- Front wall of the bay that houses a field robot's drive electrics. It keeps out water and mud thrown back by the front wheels.
- It closes a rectangular opening in a frame of 30 mm steel tube: clear width 244 mm, from 174 to 420 mm above the floor.
- Six leads, 4 to 6 mm thick, pass through side by side. They lie 400 mm above the floor, 21.5 to 66.5 mm right of the centre line, 9 mm apart. No water may get in round them.
- It carries nothing else.
- The wall stays in place for the robot's life.
- 20 a year.

With no load to carry, this is a flat plate that must close its opening tightly. I cut it by laser from 2 mm S235. It measures 242 x 244 mm, which leaves a gap of 1 mm all round for weld and sealant. It is stitch-welded to the tubes and the seams are sealed. Screws and a gasket would only make sense if it had to come out.

A plate of the opening's full 244 x 246 mm has no play: it won't go in if welding has drawn the frame even slightly inward. Square corners meet the weld beads in the frame's corners, so each corner is clipped by 3 mm. The sealant also fills what the beads leave open there.

Six separate grommets would not fit well at a 9 mm pitch. One window takes all the leads in a single split strip. It reaches 9 mm past the middle of the outermost leads, which makes it 63 mm wide, and is 16 mm high, so rubber remains above and below the thickest lead. Its corners have a 6 mm radius, so that the strip's lip follows the edge without a kink.

CAD program (FreeCAD, mm):

```python
"""Front bulkhead. X runs from the centre line to the robot's left, Y up from the floor, Z forward."""

import FreeCAD as App
import Part
from FreeCAD import Vector

TUBE = 30
FRAME_X = 152
FRAME_Z0 = 144
FRAME_Z1 = 450
TRAY_T = 2
PLAY = 1  # gap all round, for weld and sealant
CLIP = 3  # cut off each corner, to clear the frame's weld beads
ENTRY_H = 16
FRONT_ENTRY_Z = 400
FRONT_LEADS = [(21.5 + 9 * k, d) for k, d in enumerate((4, 4, 6, 4, 4, 4))]


def slab(points, t):
    wire = Part.makePolygon([Vector(x, y, 0) for x, y in points + points[:1]])
    return Part.Face(wire).extrude(Vector(0, 0, t))


def entry_window(leads, z, t):
    ends = sorted(-x for x, _ in leads)
    window = Part.makeBox(ends[-1] - ends[0] + 18, ENTRY_H, t, Vector(ends[0] - 9, z - ENTRY_H / 2, 0))
    corners = [e for e in window.Edges if e.BoundBox.ZLength > t / 2]
    return window.makeFillet(6, corners)


def bulkhead(t, leads, z):
    x, low, high = FRAME_X - TUBE - PLAY, FRAME_Z0 + TUBE + PLAY, FRAME_Z1 - TUBE - PLAY
    half = [(x - CLIP, low), (x, low + CLIP), (x, high - CLIP), (x - CLIP, high)]
    plate = slab(half + [(-p[0], p[1]) for p in half[::-1]], t)
    return plate.cut(entry_window(leads, z, t))


result = bulkhead(TRAY_T, FRONT_LEADS, FRONT_ENTRY_Z)
Part.show(result)
```
